A drone's water lance lies in two hangers, each closed by a cap from the side. The crew's workshop takes the cap off to lift out the lance. Two per drone makes 200 a year.

The lance is a carbon pressure tube, 40 mm outside; its axis is the datum. The hanger holds the other half of the tube and is 24 mm long along it. Its flat ears stop 3 mm short of the plane through the axis. Each has an M4 thread, 10 mm deep, 26.5 mm from the axis.

The jet pushes the lance back along its axis with 314 N, shared by both hangers. It must not slide, and the tube must not be crushed on one line or notched. Water and soot reach the cap.

Friction has to hold 157 N at each hanger. With both halves gripping at a coefficient of 0.15, that takes about 520 N across the tube, or 260 N from each M4 screw. The screws can give ten times that, so the cap needs an even seat more than strength.

I make it a half shell bored to exactly 40 mm and 20 mm long, so it bears on the carbon all round. It ends 0.5 mm short of the axis plane. Together with the hanger's 3 mm this leaves a gap of 3.5 mm, and the ears can't meet before the tube is held.

The crown is 3 mm thick. The ears are 7.2 mm thick and 62 mm across, with 4.5 mm holes for the screws, and blend into the shell with 2.7 mm fillets. These fillets run out on the ears 23.5 mm from the axis, while the 7 mm head of an M4 cap screw reaches in to 23 mm, so it would catch a bare fillet by 0.5 mm and couldn't sit flat. Each hole therefore has an 8 mm spot face, level with the ear. The cap is milled from 6061-T6 plate, its holes are drilled and spot-faced in a jig, and it is tumbled and anodised.

CAD program (FreeCAD, mm):

```python
"""Lance cap."""

import math
import FreeCAD as App
import Part
from FreeCAD import Vector

SIDES = (1, -1)
CLEAR = {3: 3.4, 4: 4.5, 5: 5.5, 6: 6.6, 8: 9}

CLAMP_WALL = 3
CAP_GAP = 0.5
CAP_EAR = 7.2
CAP_SEAT_D = 8  # spot face for a screw's head
LANCE_D = 40


def tee_screw(main):
    return main / 2 + 6.5


main = LANCE_D
width = 20

inner = main / 2
outer = inner + CLAMP_WALL
end = tee_screw(main) + 4.5
top = CAP_GAP + CAP_EAR
fillet = 2.7

# centre of the fillet between the ear and the clamp's round
fillet_z = top + fillet
fillet_x = math.sqrt((outer + fillet) ** 2 - fillet_z ** 2)
slope = math.atan2(fillet_z, fillet_x)
middle = (slope + math.radians(450)) / 2


def point(x, z):
    return Vector(x, -width / 2, z)


def ear_side(s):
    """Edges from the bore to the clamp's round, on one side."""
    foot = point(s * math.sqrt(inner ** 2 - CAP_GAP ** 2), CAP_GAP)
    low = point(s * end, CAP_GAP)
    high = point(s * end, top)
    start = point(s * fillet_x, top)
    mid = point(s * (fillet_x + fillet * math.cos(middle)), fillet_z + fillet * math.sin(middle))
    stop = point(s * outer * math.cos(slope), outer * math.sin(slope))
    edges = [
        Part.LineSegment(foot, low).toShape(),
        Part.LineSegment(low, high).toShape(),
        Part.LineSegment(high, start).toShape(),
        Part.Arc(start, mid, stop).toShape(),
    ]
    return edges, foot, stop


right, right_foot, right_stop = ear_side(1)
left, left_foot, left_stop = ear_side(-1)
round_edge = Part.Arc(right_stop, point(0, outer), left_stop).toShape()
bore_edge = Part.Arc(left_foot, point(0, inner), right_foot).toShape()

side = Part.Wire(right + [round_edge] + left[::-1] + [bore_edge])
cap = Part.Face(side).extrude(Vector(0, width, 0))

for s in SIDES:
    x = s * tee_screw(main)
    # level with the ears, it clears the fillets from under the heads
    cap = cap.cut(Part.makeCylinder(CAP_SEAT_D / 2, 1, Vector(x, 0, top)))
    cap = cap.cut(Part.makeCylinder(CLEAR[4] / 2, CAP_EAR, Vector(x, 0, CAP_GAP)))

result = cap.removeSplitter()
Part.show(result)
```
